The rotor shaft of a small motor carries everything that turns. Stations are in mm from its rear end.

- Bearings, 2.00 bore: 1.6 to 3.6 and 26.4 to 28.4.
- Commutator hub, 1.98 bore, from the rear: 4.0 to 11.25.
- Two nylon insulators, 1.95 bore: 11.25 to 13 and 22 to 23.75.
- Steel core, 1.97 bore, pressed on in one stroke: 13 to 22.
- Brass sleeve, 1.95 bore, from the front: 24.2 to 26.
- Plastic pinion, 1.88 bore: 29.4 to the front end, at 32.
- The rear end is supported while the pinion is pressed on.

Stall torque is 5.8 mN m, with up to 3.5 N sideways at the pinion. Speed reaches 8,750 rpm, in oil-filled bronze. Build rate: 500,000 a year.

The bearings want a hard, smooth journal, and the pressed parts want grip. One bar of 420 stainless steel gives both: cut from wire, pointed in a header, knurled, hardened and ground.

The journals are 1.96 mm, which leaves 0.04 mm of play. Between 8.5 and 25.5 mm a land stands at 2.00 mm. The core and hub therefore pass the journals without scraping them, and tighten only on the land: 0.03 mm for the core and 0.02 mm for the hub. A 0.3 mm taper leads onto each end of the land, and both shaft ends have 0.3 mm chamfers. The pinion sits on the front journal, 0.08 mm tight.

Strength is no issue. The side load acts 3.8 mm ahead of the front bearing's middle: 3.5 × 3.8 = 13 N mm, or 18 MPa.

CAD program (CadQuery, mm):

```python
"""Shaft. Knurled under the pinion and on the land that bears the armature, then ground all over; a taper leads onto each end of the land."""

import cadquery as cq

LEAD_IN = 0.3
BUSH_BORE = 2
BUSH_PLAY = 0.04
SHAFT_D, SHAFT_LENGTH, SHAFT_AT = 2, 32, -27
JOURNAL_D, KNURL_AT, KNURL_LENGTH = BUSH_BORE - BUSH_PLAY, -18.5, 17

land_start = KNURL_AT - SHAFT_AT
land_end = land_start + KNURL_LENGTH

shaft = (
    cq.Workplane("XZ")
    .polyline([
        (0, 0),
        (JOURNAL_D / 2 - LEAD_IN, 0),
        (JOURNAL_D / 2, LEAD_IN),
        (JOURNAL_D / 2, land_start - LEAD_IN),
        (SHAFT_D / 2, land_start),
        (SHAFT_D / 2, land_end),
        (JOURNAL_D / 2, land_end + LEAD_IN),
        (JOURNAL_D / 2, SHAFT_LENGTH - LEAD_IN),
        (JOURNAL_D / 2 - LEAD_IN, SHAFT_LENGTH),
        (0, SHAFT_LENGTH),
    ])
    .close()
    .revolve(360, (0, 0, 0), (0, 1, 0))
)

result = shaft
```
